We need the foot of a small indoor camera pan-tilt head, 100,000 a year. It screws to a robot and holds a bought servo horn still while the head turns above.

Datum: pan axis, x backwards. The robot's M2 holes are at x −11 and 19, y ±13, and their screws go in from above.

The acetal horn lies flat, hub up, with arms 1.5 mm thick. Two arms along x are 4 mm wide and reach 8.8 mm. Two along y reach 9.8 mm and narrow from 6.6 to 4.8 mm. Their 1 mm holes are at x ±6.8 and y ±7.9. An M2 centre screw with a 4 mm head enters the hub from below.

Above the horn's seat, the turning servo comes down to 4.9 mm within 8.8 mm of the axis, and to 9 mm outside that.

Stall torque is 0.118 N m. Loose leads must not catch on the horn.

The horn must not turn or lift. Its 1 mm holes suit threads, so the screws come from below. At this volume I mould the base in PA6, drawn along the pan axis with 1° of draft and no side cores.

The plate is 37 x 33 mm, 3.5 mm beyond the hole centres. At 3 mm thick it sinks the 1.4 mm tapping screws by 1.4 mm and leaves 1.6 mm under their heads. A 4 mm screw then goes right through the 1.5 mm arm. At stall each of the four carries about 0.118 / (4 x 0.0073) = 4 N, less what the ribs take. Those ribs are as high as the arms and stand 0.15 mm off them at the foot.

A 6 mm hole passes the centre screw's head. The collar ties the ribs' outer ends together and keeps leads off the horn. It is 6.6 mm high, under the 9 mm limit, and its 21.2 mm bore clears the long arms' corners by 0.5 mm.

The part in build123d (millimetres):

```python
"""Base."""

from math import radians, tan
from build123d import *

DRAFT = 1
SLOPE = tan(radians(DRAFT))
LEAD_IN = 0.3
EJECTOR_D = 2.8
EJECTOR_DEPTH = 0.1
ARM_CLEAR, ARM_RECESS = 1.6, 3.1
HORN_T = 1.5
HORN_PLAY = 0.15
SHORT_ARM_W, SHORT_ARM_HOLE = 4, 6.8
LONG_ARM_L, LONG_ARM_ROOT_W, LONG_ARM_END_W, LONG_ARM_HOLE = 9.8, 6.6, 4.8, 7.9  # trimmed to fit the collar
CROSS_R = 2
CROSS_SCREWS = [(SHORT_ARM_HOLE, 0), (0, LONG_ARM_HOLE), (-SHORT_ARM_HOLE, 0), (0, -LONG_ARM_HOLE)]
BASE_L, BASE_W, BASE_T, BASE_R, BASE_EDGE_R = 37, 33, 3, 3, 0.6
BASE_OFFSET = 4
BASE_PATTERN = (30, 26)
BASE_HOLE, BASE_RECESS, BASE_RECESS_DEPTH = 2.3, 4.3, 1.4
COLLAR_D, COLLAR_WALL, COLLAR_H = 23.4, 1.1, 6.6
RIB_T, RIB_DRAFT, CENTRE_HOLE = 0.9, 4, 6
BASE_EJECTOR_PITCH = (11.8, 10.4)
ARM_SCREW_SEAT = 1.4  # heads lie within the plate


def cross(grow=0.0, reach=LONG_ARM_L, short=SHORT_ARM_HOLE):
    root = LONG_ARM_ROOT_W / 2 + grow
    end = root - (LONG_ARM_ROOT_W - LONG_ARM_END_W) / 2 * reach / LONG_ARM_L
    with BuildSketch() as sketch:
        Polygon((root, 0), (end, reach), (-end, reach), (-root, 0), (-end, -reach), (end, -reach), align=None)
        SlotCenterToCenter(2 * short, SHORT_ARM_W + 2 * grow)
        fillet(sketch.vertices().sort_by_distance((0, 0, 0))[:4], CROSS_R - grow)
    return sketch.sketch


bore = COLLAR_D / 2 - COLLAR_WALL
with BuildPart() as base:
    with BuildSketch():
        with Locations((BASE_OFFSET, 0)):
            RectangleRounded(BASE_L, BASE_W, BASE_R)
    extrude(amount=BASE_T, taper=DRAFT)
    fillet(base.edges().group_by(Axis.Z)[-1], BASE_EDGE_R)
    # Collar
    with BuildSketch(Plane.XZ):
        lean, top = COLLAR_H * SLOPE, BASE_T + COLLAR_H
        Polygon((bore, BASE_T), (COLLAR_D / 2, BASE_T), (COLLAR_D / 2 - lean, top), (bore + lean, top), align=None)
    revolve(axis=Axis.Z)
    rings = base.edges(Select.LAST).filter_by(GeomType.CIRCLE).group_by(Axis.Z)
    fillet(rings[0] + rings[-1], LEAD_IN)
    # Four ribs hold the cross horn against turning
    with BuildSketch(Plane.XY.offset(BASE_T)):
        add(cross(HORN_PLAY + RIB_T, COLLAR_D, COLLAR_D))
        add(cross(HORN_PLAY, COLLAR_D, COLLAR_D), mode=Mode.SUBTRACT)
        Circle(bore + COLLAR_WALL / 2, mode=Mode.INTERSECT)
    extrude(amount=HORN_T, taper=RIB_DRAFT)
    with Locations((BASE_OFFSET, 0, BASE_T)):
        with GridLocations(*BASE_PATTERN, 2, 2):
            CounterBoreHole(BASE_HOLE / 2, BASE_RECESS / 2, BASE_RECESS_DEPTH)
    # The horn's five screws go in from below
    with Locations(-Plane.XY):
        Hole(CENTRE_HOLE / 2)
        with Locations(*CROSS_SCREWS):
            CounterBoreHole(ARM_CLEAR / 2, ARM_RECESS / 2, ARM_SCREW_SEAT, BASE_T)
    with BuildSketch(Plane.XY.offset(BASE_T)):
        with GridLocations(*BASE_EJECTOR_PITCH, 2, 2):
            Circle(EJECTOR_D / 2)
    extrude(amount=-EJECTOR_DEPTH, mode=Mode.SUBTRACT)

result = base.part
```
